When the vehicle under it has failed, a crane must lift a full ladle by four lugs near its mouth. Total mass is 1,600 kg. Count on only two lugs carrying. The slings hang upright from a spreader beam.

The ladle's shell is 8 mm steel, 350 mm in outer radius at the rim, and narrows downwards by 45 mm over 1,240. Put the eyes 128 mm below the rim, where the radius is 345. The crane's shackles have 25 mm pins, and ears 50 mm across that must turn freely beside the shell. The rim must stay clear for the lid.

The shell may run at 270 °C for hours. 48 lugs a year.

Two lugs share 1,600 kg, so each sees 7.85 kN upwards. The thin, hot shell is the thing to protect, so the load should enter it over a long weld.

Each lug is a 20 mm S355 plate standing out from the shell, cut with no machining. Its weld edge is 124 mm long and follows the shell's slope of about 2°. The eye is 32 mm from the shell, which leaves 7 mm beside the shackle's ear. The bending at the weld is 7,850 × 32 / (20 × 124² / 6) = 5 MPa, small enough for steel at this heat.

The hole is 28 mm for the 25 mm pin, with 17 mm of steel above it where the pin pulls, as the rounding of the outer corner begins there. Below the eye the outer edge slopes in to 15 mm from the shell, because nothing loads that corner. The top ends 96 mm under the rim.

The part in FreeCAD (millimetres):

```python
"""Ladle lug.

x runs outward from the ladle's axis, y up from the floor: the shell's foot is at y = 250 and its rim at y = 1490. The plate's thickness lies along z.
"""

import FreeCAD as App
import Part
from FreeCAD import Vector

LADLE_Z = 250
LADLE_H = 1240
LADLE_FOOT_R = 305
LADLE_RIM_R = 350
LUG_Z = 1362


def ladle_r(z):
    return LADLE_FOOT_R + (LADLE_RIM_R - LADLE_FOOT_R) * (z - LADLE_Z) / LADLE_H


def wall(z):
    return Vector(ladle_r(z) + 0.02, z, 0)


eye = ladle_r(LUG_Z) + 32
outline = Part.makePolygon([
    wall(LUG_Z - 92),
    Vector(eye - 20, LUG_Z - 92, 0),
    Vector(eye + 42, LUG_Z + 32, 0),
    wall(LUG_Z + 32),
    wall(LUG_Z - 92),
])
part = Part.Face(outline).extrude(Vector(0, 0, 20))

# the upper outer corner
corner = [e for e in part.Edges if e.BoundBox.XMin > eye + 41]
part = part.makeFillet(30, corner)

part = part.cut(Part.makeCylinder(28 / 2, 22, Vector(eye, LUG_Z, -1)))

result = part
Part.show(result)
```
